In a fan tray's shutter, slats hang by pins in grooves that are open to the front. Something has to close those grooves and hold the plastic frame back against its foam seal. Positions are from the shutter's middle.

- Six steel posts with M3 threads end in one plane, level with the grooves' front: (0, ±86.5) and (±100.5, ±57). The plastic frame has 0.2 mm of play a side on them.
- Two banks of slats, centred at x = ±50.25. Pins run from 43.25 to 45.25 mm either side of each centre and shift by 0.3 mm.
- Blades, 85.1 mm wide, swing forward past this piece. The lowest reaches z = -89.5.
- The foam pushes forward all round.
- Air leaves through both banks and should be blocked as little as possible.
- Room: 225 x 191.8 mm, between the nuts that the piece passes on its way in from the front. 4,000 a year.

A flat frame does the whole job, since the posts already end level with the grooves. I cut it by laser from 1.2 mm zinc-coated DX51D, 210 x 191 mm, with six 3.4 mm holes for M3 screws. The posts take the screws' load, so the plastic is held only by the foam's push.

The two windows are a compromise between pins and blades. At 87.3 mm wide they cover 1.6 mm of each pin, still 1.3 mm when the slat has shifted. The blades pass with 1.1 mm a side, 0.8 when the slat has shifted. The screw holes and the frame on its posts each add 0.2 mm of play, so at worst 0.9 mm of pin stays covered and the blades pass with 0.4 mm. The height of 183 mm clears the lowest blade by 2 mm.

What remains is a middle strip of 13.2 mm, which closes the inner grooves of both banks and takes two of the screws. The side strips are 11.1 mm wide, and the top and bottom rails 4 mm.

The part in CadQuery (millimetres):

```python
"""Retainer. Shuts the slats' grooves; its middle strip serves both banks.
The origin is the shutter's middle, with y up (the brief's z); z = 0 lies on the posts, and z runs to the front."""

import cadquery as cq

T = 1.2
UPRIGHT = 14
PORT_W = 86.5
PORT_X = (UPRIGHT + PORT_W) / 2
FRAME_BOLTS = [(0, 86.5), (0, -86.5), *((sx * 100.5, sz * 57) for sx in (-1, 1) for sz in (-1, 1))]
M3_CLEAR = 3.4
RETAINER_W = 210
RETAINER_H = 191
RETAINER_WINDOW = (PORT_W + 0.8, 183)

result = (
    cq.Workplane("XY")
    .rect(RETAINER_W, RETAINER_H)
    .pushPoints([(-PORT_X, 0), (PORT_X, 0)])
    .rect(*RETAINER_WINDOW)
    .pushPoints(FRAME_BOLTS)
    .circle(M3_CLEAR / 2)
    .extrude(T)
)
```
